This is the right-hand wall of the well into which a pallet truck's 14 kg battery is lowered, and it also carries electronics on its outer side. From the steering axis (x to the left, y toward the forks, z from the floor), the battery reaches x −132 and from y −76 to 41. The wall is welded to a deck at z 286, a rear wall at y 77 and a plate whose top is at z 673.

It must hold these, with nothing standing into the well:
- a computer on four M4 screws at y −55 and 35, z 345 and 465
- a converter on two M4 at y −45 and 25, z 530
- a horn on one M6 at y −10, z 595
- a controller plate in front, on M6 screws at x −108, z 304 and 632.

A cable loom in a 30 mm grommet passes through. So must a reamer's bar, along the axis y 15, z 396. 300 a year.

One 7.9 mm sheet of S235, laser-cut and bent once, makes both the side and the front corner. The side's inner face lies at x −134, 2 mm clear of the battery. The front flange turns in at y −86 and is 50 mm wide, enough for the controller plate's two screws.

The thickness serves the screws. M6 threads are cut straight into the flange. An M6 x 12 screw through the 4.8 mm controller plate engages 7.2 mm of them, 1.2 diameters, so no nuts are needed between flange and battery. The seven screws for computer, converter and horn are countersunk from the well side, and their heads end flush where the battery slides past.

The 30 mm loom hole sits at y 54, z 492, level with the gap between battery and rear wall. A 25 mm hole on the pivot axis lets the reamer's bar or a drift through. The computer covers this hole, so ream before it is fitted; to use a drift later, lift out the battery first, then take off the computer, whose screws are reached from the well. Ahead of y −20 the top edge is cut down to z 655.

The model, in build123d:

```python
"""Right well side."""

from math import acos, asin, atan2, cos, degrees, radians, sin, tan
from build123d import *

T5 = 4.76
T8 = 7.94
T16 = 15.88
CLEAR = {3: 3.4, 4: 4.5, 5: 5.5, 6: 6.6, 8: 9, 10: 11}
WING_Y = -24
BODY_TOP = 678
DECK_Z = 270
DECK_TOP = DECK_Z + T16
WALL_Y = 77
WELL_X = 134
WELL_FRONT = -86
BAY_X = WELL_X + T8
PLATE_SCREWS = [(x, z) for x in (-108, 108) for z in (304, 632)]
COMPUTER_SCREWS = [(y, z) for y in (-55, 35) for z in (345, 465)]
CONVERTER_SCREWS = [(y, 530) for y in (-45, 25)]
HORN_AT = (-10, 595)
LIFT, LINK, LINK_RISE = 120, 180, 225
LINK_SWING = degrees(asin(LIFT / 2 / LINK))
LEVER_AT = (185, 111)
LINK_REACH = (-LINK * cos(radians(LINK_SWING)), LIFT / 2)
ANCHOR_AT = (LEVER_AT[0] + LINK_REACH[0], LEVER_AT[1] + LINK_REACH[1])
POLE_PLATE_TOP = BODY_TOP - T5
X, Y, Z = Vector(1, 0, 0), Vector(0, 1, 0), Vector(0, 0, 1)
CUT = Mode.SUBTRACT


def at(x=0, y=0, z=0, axis=Z, across=None):
    """A place whose own z points along axis."""
    axis = Vector(axis)
    return Plane((x, y, z), across or (Y if abs(axis.X) > 0.99 * axis.length else X - axis * (axis.X / axis.length**2)), axis).location


def outline(corners):
    """A face from its corners (x, y) or (x, y, radius)."""
    points, ends = [Vector(*c[:2]) for c in corners], []
    for k, (corner, p) in enumerate(zip(corners, points)):
        a, b = (points[k - 1] - p).normalized(), (points[(k + 1) % len(points)] - p).normalized()
        r, half = corner[2] if len(corner) > 2 else 0, acos(max(-1, min(1, a.dot(b)))) / 2
        ends.append((p + a * (r / tan(half)), p + (a + b).normalized() * (r / sin(half) - r), p + b * (r / tan(half))) if r else (p, None, p))
    edges = []
    for (first, mid, last), following in zip(ends, ends[1:] + ends[:1]):
        if mid is not None:
            edges.append(Edge.make_three_point_arc(first, mid, last))
        if (following[0] - last).length > 1e-6:
            edges.append(Edge.make_line(last, following[0]))
    return Face(Wire(edges))


def oblong(x0, x1, y0, y1, r=0):
    return outline([(x0, y0, r), (x1, y0, r), (x1, y1, r), (x0, y1, r)])


def course(start, heading, run, left=0):
    """Edges that follow a run of straights and (angle, radius) bends, at a distance to its left."""
    way = lambda a: Vector(cos(radians(a)), sin(radians(a)))
    p, edges = Vector(*start) + way(heading + 90) * left, []
    for step in run:
        if isinstance(step, tuple):
            r = step[1] * (1 if step[0] > 0 else -1) - left
            centre = p + way(heading + 90) * r
            mid, end = (centre + way(heading - 90 + step[0] * f) * r for f in (0.5, 1))
            edges.append(Edge.make_three_point_arc(p, mid, end))
            heading += step[0]
        else:
            end = p + way(heading) * step
            edges.append(Edge.make_line(p, end))
        p = end
    return edges


def strip(start, heading, run, thickness, left=0):
    """The section of a bent sheet that lies to the left of its run."""
    a, b = course(start, heading, run, left), course(start, heading, run, left + thickness)
    return Face(Wire([*a, Edge.make_line(a[-1] @ 1, b[-1] @ 1), *b[::-1], Edge.make_line(b[0] @ 0, a[0] @ 0)]))


def folded(corners, thickness, radius):
    """The section of a sheet left of the line through corners, bent to one inside radius."""
    legs = [Vector(*b) - Vector(*a) for a, b in zip(corners, corners[1:])]
    headings = [degrees(atan2(v.Y, v.X)) for v in legs]
    run = [legs[0].length]
    for before, after, leg in zip(headings, headings[1:], legs[1:]):
        turn = (after - before + 180) % 360 - 180
        r = radius + thickness * (turn > 0)
        setback = r * tan(radians(abs(turn) / 2))
        run[-1] -= setback
        run += [(turn, r), leg.length - setback]
    return strip(corners[0], headings[0], run, thickness)


def pad(plane, face, start, end, mode=Mode.ADD):
    """Extrudes a sketch on a plane, from one height above it to another."""
    extrude(plane.offset(start) * face, amount=end - start, dir=plane.z_dir, mode=mode)


def spin(profile, place=Location(), mode=Mode.ADD):
    """Revolves a profile of (radius, height) corners about the z of a place."""
    revolve(place * (Plane.XZ * outline(profile)), Axis.Z.located(place), mode=mode)


def holes(places, d, depth, over=0):
    """Holes that go in against the z of each place."""
    with Locations(*[p * Pos(Z=(over - depth) / 2) for p in places]):
        Cylinder(d / 2, depth + over, mode=CUT)


def sunk(places, size, depth):
    """Clearance holes, countersunk for ISO 10642."""
    for place in places:
        spin([(0, 0), (1.12 * size, 0), (CLEAR[size] / 2, CLEAR[size] / 2 - 1.12 * size), (CLEAR[size] / 2, -depth), (0, -depth)], place, CUT)


def lateral(points, x, way=1):
    return [at(x, y, z, X * way) for y, z in points]


def frontal(points, y, way=-1):
    return [at(x, y, z, Y * way) for x, z in points]


TOP, SIDE = Plane.XY, Plane.YZ
ANCHORS = [ANCHOR_AT, (ANCHOR_AT[0], ANCHOR_AT[1] + LINK_RISE)]
LOOM_WAYS = [(54, 315), (54, 492)]
side = -1
screws = [(4, COMPUTER_SCREWS + CONVERTER_SCREWS), (6, [HORN_AT])]

with BuildPart() as well:
    pad(TOP, folded([(WELL_X - 42, WELL_FRONT), (BAY_X, WELL_FRONT), (BAY_X, WALL_Y)], T8, 12), DECK_TOP, POLE_PLATE_TOP)
    pad(SIDE, oblong(WELL_FRONT - 1, WING_Y + 4, 655, 700), 0, BAY_X, CUT)
    holes(frontal([p for p in PLATE_SCREWS if p[0] > 0], WELL_FRONT), 6, T8)
    holes(lateral([LOOM_WAYS[side < 0]], BAY_X), 30, T8)
    holes(lateral(ANCHORS[1:], BAY_X), 25, T8)  # a reamer's bar or a drift passes on the upper pivots' axis
    for size, points in screws:  # flush, as the battery slides past
        sunk(lateral(points, WELL_X, -1), size, T8)
    if side < 0:
        mirror(about=SIDE, mode=Mode.REPLACE)

result = well.part
```
